The shoulder of our toy robot is a ball in two halves, and this is the front one. A hand can lift the arm sideways by 30°, and it must stay where it is put. Datum: the ball's centre, on the vertical plane between the halves; x outward.

- The torso's socket has a 13.05 mm radius and a flat wall at x -8.15.
- A lever's tongue comes in from the torso on the plane: 3 mm thick, 11 mm wide, with a 2.4 mm hole at the centre.
- The arm's disc straddles it: 5.4 mm thick in all, about 25 mm across, with a 4.8 mm hole. Two flats on its edge, 6.3 mm from the centre and 30° apart, end the lift on the ball's back wall.
- A 2.2 mm screw enters from the rear half through the centre and reaches 8.7 mm ahead of the plane.

Arm: 15 g, up to 35 mm from the centre. A 70 N pull on the arm may occur. Both shoulders use it: 400,000 a year.

Holding the arm takes 0.15 N x 35 mm = 5 N mm. A clamp on a ring between 4.8 and 7 mm in diameter, with two faces and friction of 0.3, needs only 5 / (0.3 x 2 x 2.95) = 3 N. One screw gives that easily, so the ball itself is the clamp.

It is injection moulded in ABS: a shell of 12.4 mm radius, stepping down to 12 mm at its outer end, with walls of 1.5 to 1.9 mm, but for one recess. A 7 mm tube in its middle holds the screw's thread for about 7 mm and presses on the disc. A 4.6 mm post on the tube is the arm's pivot. It stops 0.15 mm short of the tongue, so the screw's force goes into the disc.

For the same reason the shell stays 0.15 mm short of the joint plane, and the slot's edges clear the disc by 0.2 mm. The flat back at x -7.8 clears the torso by 0.35 mm.

The disc's flats meet in a corner 6.3 / cos 15° = 6.52 mm from the centre, but the back wall's inner face is at x -6.3. On a plain wall the arm would jam: they foul by 0.22 mm halfway through the lift, and the pivot's play gives only 0.1 mm. So that face has a recess, 0.4 mm deep and 5 mm high about the middle. It clears the corner by 0.18 mm, or 0.08 mm with the play taken up, and leaves 1.1 mm of wall. It is open to the joint plane, for the mould, and goes to the slot's full depth of 2.9 mm. The corner moves only 1.7 mm up and down from the middle, so the flats still stop on the wall above and below the recess.

The rear half meets the same corner. Its designer is asked for the same recess, 0.4 mm deep, 5 mm high and 2.9 mm from the joint plane; without it the arm still jams.

The model, in build123d:

```python
"""Shoulder front."""

import math
from build123d import *

WALL = 1.5
DRAFT = 0.7
PILOT = 1.7
WELL_OUT = 7
SHOULDER = (33.5, 108.5)  # x, z of the ball's centre in the whole robot, where BALL_FLAT and BALL_BAND are x too; the part is built about that centre
BALL_R = 12.4
BALL_FLAT = 25.7
BALL_BAND, BLADE = 40.3, 5.4  # where the ball steps down; width of the arm's blade, which runs round it
SHOULDER_TONGUE, SHOULDER_POST = 11, 4.6
TONGUE = 3
CORNER_ROOM = (0.4, 5)  # depth and height of the recess in the back wall, where the corner between the blade's flats passes
CUT = Mode.SUBTRACT


def spot(axis, a, b, w):
    """The point at w along an axis; a and b are the other two coordinates in their order."""
    return Vector({"x": (w, a, b), "y": (a, w, b), "z": (a, b, w)}[axis])


def rect(a0, a1, b0, b1, r=0):
    return [(a0, b0, r), (a1, b0, r), (a1, b1, r), (a0, b1, r)]


def outline(axis, corners, w, grow=0):
    """The face across an axis at w, through rounded corners and grown outward."""
    points = [Vector(*c[:2]) for c in corners]
    sense = math.copysign(1, sum(p.cross(q).Z for p, q in zip(points, points[1:] + points[:1])))
    arcs = []
    for k, (point, corner) in enumerate(zip(points, corners)):
        come, go = (point - points[k - 1]).normalized(), (points[(k + 1) % len(points)] - point).normalized()
        half = math.atan2(come.cross(go).Z, come.dot(go)) / 2
        point += Vector(come.Y + go.Y, -come.X - go.X).normalized() * (sense * grow / math.cos(half))
        r = max(corner[2] + grow * math.copysign(1, half * sense), 0.3) if corner[2:] and corner[2] else 0
        reach, crest = r * math.tan(abs(half)), (go - come).normalized() * (r / math.cos(half) - r)
        arcs.append([spot(axis, p.X, p.Y, w) for p in (point - come * reach, point + crest, point + go * reach)])
    edges = []
    for arc, after in zip(arcs, arcs[1:] + arcs[:1]):
        edges += [Edge.make_three_point_arc(*arc)] if arc[0] != arc[2] else []
        edges.append(Edge.make_line(arc[2], after[0]))
    return Face(Wire(edges))


def prism(axis, corners, w0, w1, grow=0, draft=DRAFT):
    """The outline drawn from w0 to w1, narrowing by the draft."""
    way = spot(axis, 0, 0, w1 - w0)
    solid = Solid.extrude(outline(axis, corners, w0, grow), way)
    sides = [f for f in solid.faces() if abs(f.normal_at().dot(way.normalized())) < 0.5]
    return solid.draft(sides, Plane(spot(axis, 0, 0, w0), z_dir=way), draft) if draft else solid


def peg(axis, at, w0, w1, d, draft=DRAFT):
    """A round peg or core from w0 to w1, narrowing by the draft."""
    base, length = Plane(spot(axis, *at, w0), z_dir=spot(axis, 0, 0, w1 - w0), x_dir=spot(axis, 0.8, 0.6, 0)), abs(w1 - w0)
    return Solid.make_cone(d / 2, d / 2 - length * math.tan(math.radians(draft)), length, base) if draft else Solid.make_cylinder(d / 2, length, base)


def blind(axis, at, w0, w1, d=PILOT):
    """A drafted hole that has its size halfway down."""
    return peg(axis, at, w0, w1, d + abs(w1 - w0) * math.tan(math.radians(DRAFT)))


def well(axis, at, side, reach, joint=0):
    """The tube round the screw, which widens from the joint by the draft."""
    return peg(axis, at, joint, side * reach, WELL_OUT, -DRAFT)


def half_ball(side, r):
    """The shoulder's sphere on one side of the seam, about the ball's centre."""
    return Solid.make_sphere(r, Plane((0, 0, 0), x_dir=(0, 0, -side), z_dir=(1, 0, 0)), angle3=180)


BALL_BACK = BALL_FLAT - SHOULDER[0]  # the flat toward the torso


def ball_room(side, wall):
    return half_ball(side, BALL_R - 0.4 - wall) & prism("y", rect(BALL_BACK + wall, 20, -20, 20), 0, side * 15)


def ball_slots(side):
    """For the arm's blade, its corner and the lever's tongue. The two halves stay apart, so that the screw squeezes the blade."""
    back, (deep, high) = BALL_BACK + WALL, CORNER_ROOM
    return [prism("y", rect(BALL_BACK + WALL, 20, -20, 20), 0, side * (BLADE / 2 + 0.2), draft=0), prism("y", rect(-20, 0, -20, 20), 0, side * 0.15, draft=0),
            prism("y", rect(-20, 0, -SHOULDER_TONGUE / 2 - 0.05, SHOULDER_TONGUE / 2 + 0.05), 0, side * (TONGUE / 2 + 0.1), draft=0),
            prism("y", rect(back - deep, back + 1, -high / 2, high / 2), 0, side * (BLADE / 2 + 0.2), draft=0)]


def ball_shell(side):
    with BuildPart() as shell:
        add(half_ball(side, BALL_R - 0.4))
        add(half_ball(side, BALL_R) & prism("y", rect(-20, BALL_BAND - SHOULDER[0], -20, 20), 0, side * 15))
        add([prism("y", rect(-20, BALL_BACK, -20, 20), 0, side * 15, draft=-DRAFT), ball_room(side, WALL), *ball_slots(side)], mode=CUT)
        add(well("y", (0, 0), side, BALL_R - 1.2, side * BLADE / 2))
        add(peg("y", (0, 0), side * BLADE / 2, side * (TONGUE / 2 + 0.15), SHOULDER_POST, 0))  # the arm turns on it
    return shell.part


with BuildPart() as shell:
    add(ball_shell(-1))
    add(blind("y", (0, 0), -TONGUE / 2, -BALL_R + 2.2), mode=CUT)

result = shell.part
```
